- Job: the longer arm of a vacuum manifold on a plate lifter. It joins four suction pads to a tee and carries a measuring point.
- Datum: the end that sits in the tee, x = 0. The tee has a G1/2 female thread and takes 12 mm of pipe.
- Four upright hose nipples, bore 7.5, spigot 10.8, at x = 972, 1032, 1482 and 1542.
- One instrument boss, spigot 10.8, at x = 492, turned 90° from the nipples to face away from the beam.
- Three clamps, each 20 wide with a 21.3 mm seat, at x = 77, 747 and 1412.
- A plug closes the far end. The beam alongside ends at x = 1707.
- Load: up to 85 kPa of vacuum, and the pull of moving hoses.
- Indoors, 5 to 40 °C, scale dust. 100 a year.

Four pads have to breathe through one pipe, and every joint along it must stay tight. I use 21.3 x 2.6 tube in S235, sawn to 1622 mm. Mild steel welds readily to nipples, boss and plug, and is painted afterwards.

The 16.1 mm bore has an area of 204 mm². Four nipples of 7.5 mm add up to 177 mm², so the pipe is not the narrow point.

The thread sets the wall. G1/2 is about 18.6 mm across its roots, which leaves (18.6 − 16.1) / 2 = 1.25 mm of steel under it. Vacuum alone would need far less. The thread is 18 mm long for 12 mm in the tee, so it cannot run out before the joint is tight, and a 1.2 mm chamfer starts it.

The five holes are 11 mm, 0.2 over the spigots, and pass through one wall only. The four for the nipples lie in one line; the boss's hole is a quarter turn away.

The part in CadQuery (millimetres):

```python
"""Long pipe. Its end in the tee, the brief's x = 0, lies at x = 412 here, and the pipe runs from there toward -x."""

import cadquery as cq

G12 = (20.955, 1.814)
PIPE_D = 21.3
PIPE_WALL = 2.6
PIPE_END = 1210
PIPE_THREAD, PIPE_ENGAGED, PIPE_CHAMFER = 18, 12, 1.2
TEE_X = 425
TEE_ARM = 25
PIPE_STARTS = {side: TEE_X + side * (TEE_ARM - PIPE_ENGAGED) for side in (-1, 1)}
NIPPLE_XS = (-1130, -1070, -620, -560, 620, 560, 1130, 1070)  # on both arms of the manifold, from the middle of the beam
NIPPLE_SPIGOT = 11
SENSE_X = -80


def manifold_pipe(side):
    """Lies along x where it does on the beam, from the tee out to one side; its G1/2 thread is sealed into the tee."""
    start = PIPE_STARTS[side]
    thread = (
        cq.Workplane("YZ", origin=(start, 0, 0))
        .circle((PIPE_D + 1) / 2)
        .circle(G12[0] / 2)
        .extrude(side * PIPE_THREAD)
    )
    nipples = (
        cq.Workplane("XY")
        .pushPoints([(x, 0) for x in NIPPLE_XS if side * (x - TEE_X) > 0])
        .circle(NIPPLE_SPIGOT / 2)
        .extrude(PIPE_D)
    )
    return (
        cq.Workplane("YZ", origin=(start, 0, 0))
        .circle(PIPE_D / 2)
        .circle(PIPE_D / 2 - PIPE_WALL)
        .extrude(side * PIPE_END - start)
        .cut(thread)
        .faces("<X" if side > 0 else ">X")
        .edges(cq.selectors.RadiusNthSelector(-1))
        .chamfer(PIPE_CHAMFER)
        .cut(nipples)
    )


sense = cq.Workplane("XZ").center(SENSE_X, 0).circle(NIPPLE_SPIGOT / 2).extrude(PIPE_D)

result = manifold_pipe(-1).cut(sense)
```
